Job: to join one side of a latch lever to the ear of its base, so that the lever turns freely through 120°. Each lever has two, one a side, on a common axis.

- Ear: 1.5 mm steel with a 4.2 mm hole.
- Lever side: 1.5 mm steel with a 3.15 mm hole, outside the ear with a 0.5 mm gap.
- A spring housing moves between the two ears, 0.7 mm from the inner face of each. Nothing may cross the space between them.
- Load: 60 N across the axis on each stud.
- The joint is never taken apart, and must not shake loose in a vehicle.
- Used outdoors. 12,000 are needed a year.

One pin through both ears would be simpler, but the housing moves between them. Each side therefore gets its own short stud.

It is headed from 3 mm wire in soft C10C steel, which upsets without cracking. The head is the journal, 4 mm across and 2.1 mm long. It fills the ear and the gap and stands only 0.1 mm past the ear's inner face, so 0.6 mm remains to the housing. The 3 mm tail passes through the lever's side and is peened outside to a 4.5 mm dome. The shoulder between the two diameters seats on the lever, so peening clamps the lever and leaves the ear free to turn.

Paint alone would wear off a journal that turns. The bare C10C would then rust outdoors and in time bind in the ear. The stud is therefore zinc-plated, 8 µm thick, before assembly, which still leaves 0.18 mm of play in the ear's hole. Peening can crack the zinc, so the dome is painted afterwards.

The stud goes in from between the ears, before the housing. Over the 1.25 mm from mid-ear to the lever, 60 N bends the tail to 60 × 1.25 ÷ 2.65 = 28 MPa.

The model, in CadQuery:

```python
"""Pivot stud. Peened over the lever's side; its head is the journal.

Zinc-plated 8 µm thick before assembly; the sizes are those before plating.
"""

import math

import cadquery as cq

LATCH_T = 1.5
STUD_D = 4
STUD_L = 2.1
PIN_D = 3


def dome(d, height):
    radius = ((d / 2) ** 2 + height**2) / (2 * height)
    half = math.asin(d / 2 / radius) / 2
    middle = (radius * math.sin(half), height - radius + radius * math.cos(half))
    return (
        cq.Workplane("XZ")
        .moveTo(0, height)
        .threePointArc(middle, (d / 2, 0))
        .lineTo(0, 0)
        .close()
        .revolve(360, (0, 0, 0), (0, 1, 0))
    )


stud = (
    cq.Workplane("XY")
    .circle(STUD_D / 2)
    .extrude(-STUD_L)
    .union(cq.Workplane("XY").circle(PIN_D / 2).extrude(LATCH_T))
    .union(dome(4.5, 0.8).translate((0, 0, LATCH_T)))
)

result = stud
```
